Background: a 55 g indoor quadcopter flies on four guarded rotors driven directly by small motors. This propeller turns clockwise, seen from above; 400,000 a year.

Datum: motor's front face, on the shaft axis; z up; mm.

- Shaft: 1.0 diameter, plain, end at z 5.0.
- The motor's pod reaches z 0.8 and does not turn.
- Guard ring: from z 1.8 to 7.8, narrowest bore 46.4. The blades must stay within its height and at least 2 clear of its bore.
- Thrust wanted: 25 g at 39,000 rpm. The motor gives 0.8 mN m, 1.2 at peak.
- The owner fits and removes it at home, without glue or screws.
- Two of the four rotors turn anticlockwise, on equal shafts, with a mirrored propeller.
- It will strike curtains and furniture now and then.

The ring allows a blade circle of 42.4 mm, and the propeller takes 42. It is injection moulded in nylon 6, which bends rather than shatters and flows into thin edges.

Two twisted blades have a pitch of about 26 mm. The chord peaks at 7.8 mm halfway out. Thickness falls from 0.9 mm at the root to 0.35 at the tip, to keep mass off the outer blade. At 39,000 rpm a 0.07 g blade pulls with about 13 N, about 5 MPa at the root, which nylon carries easily.

The bore is 0.97 mm, a press fit on the 1.0 mm shaft over 3.7 mm. It is blind, so the shaft's end sets the height, and the neck stops 0.2 mm above the pod.

The mirrored propeller fits this shaft too, where it would push down and flip the craft, and without a mark only the blades' twist would tell the two apart. So both blades bear an A on their upper face near the hub, 2 mm high and raised 0.1 mm. The mirrored propeller's designer is asked for a B of the same size. The frame's designer is asked for an A at this propeller's two shafts and a B at the other two, 2 mm high and raised 0.2 mm, on top of the arm that carries each pod.

A solid hub of 6.6 mm would sink and cool slowly, so it is hollow, with six ribs that tie the neck to it. The hollow leaves a crown about 1.2 mm thick, and a central hole from above, 1.2 mm across and 2.8 mm deep, leaves 1 mm over the bore. With a hollow 0.8 mm shallower and no hole, the crown would be about 2 mm thick over the hollow and 3.8 mm over the bore, beside walls of 0.8 mm, and would sink.

CAD program (FreeCAD, mm):

```python
"""CW propeller. z = 0 is the hub's lower edge, 3.2 mm above the motor's front face; POD_TOP, MOTOR_TOP and HUB_Z are heights in the whole craft."""

import math
import FreeCAD as App
import Part
from FreeCAD import Vector

DRAFT = 0.6
SHAFT_L = 5
PROP_BORE = 0.97
POD_TOP = 21
MOTOR_TOP = POD_TOP - 0.8
PROP_D, HUB_D, HUB_Z, HUB_H, BLADE_Z, BLADE_CAMBER, NECK_RIBS = 42, 6.6, 23.4, 5.6, 2.6, 0.045, 6
BLADE_ROWS = [(2.7, 3, 0, 36, 0.9), (5, 4.6, -0.2, 33, 0.8), (8, 7, -0.5, 27, 0.7), (11, 7.8, -0.6, 21, 0.65), (14, 7.3, -0.5, 17, 0.6), (17, 6, -0.2, 14, 0.55),
              (19.5, 4.4, 0.1, 12, 0.5), (20.6, 2.9, 0.3, 11, 0.4), (PROP_D / 2, 1.4, 0.4, 11, 0.35)]
BLADE_EDGE = 0.22  # the land left on the trailing edge; the leading edge is up to 0.1 thicker
LETTER_X, LETTER_RISE = 6.5, 0.1  # the A that marks the clockwise hand; the mirrored propeller has a B
ORIGIN, Z_AXIS = Vector(0, 0, 0), Vector(0, 0, 1)


def slope(degrees):
    return math.tan(math.radians(degrees))


def pin(d, root, tip, draft=DRAFT):
    """A round boss or core pin along z, d across at its tip."""
    length = abs(tip - root)
    return Part.makeCone(d / 2 + length * slope(draft), d / 2, length, Vector(0, 0, root), Vector(0, 0, tip - root))


def pad(xs, ys, root, tip, draft=DRAFT):
    """A rib that hangs along z from root down to tip and spans xs and ys at its tip."""
    grow = (root - tip) * slope(draft)
    wedge = Part.makeWedge(ys[0], tip, xs[0], xs[0] - grow, ys[0] - grow,
                           ys[1], root, xs[1], xs[1] + grow, ys[1] + grow)
    return wedge.rotated(ORIGIN, Vector(1, 1, 1), 120)  # the wedge's x, y, z become y, z, x


def about(middle, size):
    return middle - size / 2, middle + size / 2


def turned(points):
    """A solid of revolution about z through the points (radius, z)."""
    outline = Part.makePolygon([Vector(x, 0, z) for x, z in points + points[:1]])
    return Part.Face(outline).revolve(ORIGIN, Z_AXIS, 360)


def prism(points):
    """A prism of the hub's height on the points (x, y), which count from LETTER_X."""
    outline = Part.makePolygon([Vector(LETTER_X + x, y, 0) for x, y in points + points[:1]])
    return Part.Face(outline).extrude(Vector(0, 0, HUB_H))


def spline(points, **tangents):
    curve = Part.BSplineCurve()
    curve.interpolate(Points=points, **tangents)
    return curve.toShape()


def polar(shape, count, start=0):
    """Copies of the shape, evenly spaced about z."""
    return [shape.rotated(ORIGIN, Z_AXIS, start + i * 360 / count) for i in range(count)]


def blade_line(row, hand, side):
    """Points of a blade's aerofoil from the leading to the trailing edge, on its upper (side 1) or lower (side -1) face."""
    radius, chord, lead, angle, thickness = row
    along = Vector(0, hand * math.cos(math.radians(angle)), math.sin(math.radians(angle)))
    middle = Vector(radius, hand * lead, BLADE_Z + lead * slope(angle))
    stations = ((1, 0.15), (0.8, 0.8), (0.3, 1), (-0.3, 0.97), (-0.7, 0.78), (-1, 0))  # kept full toward the trailing edge, so that it fills
    return [middle + along * (t * chord / 2) + Vector(0, 0, BLADE_CAMBER * chord * (1 - t * t) + side * (BLADE_EDGE + full * (thickness - BLADE_EDGE)) / 2 / abs(along.y)) for t, full in stations]


hand = -1

sections = []
for row in BLADE_ROWS:
    upper, lower = blade_line(row, hand, 1), blade_line(row, hand, -1)
    sections.append(Part.Wire([spline(upper), Part.LineSegment(upper[-1], lower[-1]).toShape(),
                               spline(lower[::-1]), Part.LineSegment(lower[0], upper[0]).toShape()]))
r, shaft_end, neck = HUB_D / 2, MOTOR_TOP + SHAFT_L - HUB_Z, HUB_Z - POD_TOP - 0.2
blade = Part.makeLoft(sections, True, False, False, 8)

# its top points to the blade's tip, and its face follows the blade's
letter = prism([(0, 0.9), (0, -0.9), (2, -0.2), (2, 0.2)])
letter = letter.cut(prism([(-0.1, 0.55), (-0.1, -0.55), (0.45, -0.36), (0.45, 0.36)]))
letter = letter.cut(prism([(0.8, 0.24), (0.8, -0.24), (1.49, 0)]))
letter = letter.common(blade.translated(Vector(0, 0, LETTER_RISE)))

sides = Part.makePolygon([Vector(0, 0, HUB_H), Vector(0, 0, 0), Vector(r, 0, 0), Vector(r - 0.05, 0, HUB_H - 1.9)])
crown = spline([Vector(r - 0.05, 0, HUB_H - 1.9), Vector(r - 1.2, 0, HUB_H - 0.5), Vector(0, 0, HUB_H)],
               InitialTangent=Vector(-0.05, 0, 1), FinalTangent=Vector(-1, 0, 0))
propeller = Part.Face(Part.Wire(sides.Edges + [crown])).revolve(ORIGIN, Z_AXIS, 360)
propeller = propeller.multiFuse(polar(blade, 2)).multiFuse(polar(letter, 2))

cavity = turned([(1.5, 0), (r - 0.8, 0), (r - 0.85, HUB_H - 1.8), (1.55, HUB_H - 1.6)])
propeller = propeller.cut(cavity.rotated(ORIGIN, Z_AXIS, 30))  # puts the seam inside a rib
propeller = propeller.fuse(pin(2.96, 0, -neck))
rib = pad((1, r - 0.8), about(0, 0.7), HUB_H - 1.4, 0.3 - neck)
propeller = propeller.multiFuse(polar(rib, NECK_RIBS, 30)).removeSplitter()
propeller = propeller.cut(turned([(0, -neck), (0.75, -neck), (PROP_BORE / 2, 0.3 - neck), (PROP_BORE / 2, shaft_end), (0, shaft_end)]))
propeller = propeller.cut(pin(1.2, HUB_H + 1, shaft_end + 1))  # cores the crown from above, and leaves 1 mm over the bore

result = propeller
Part.show(result)
```
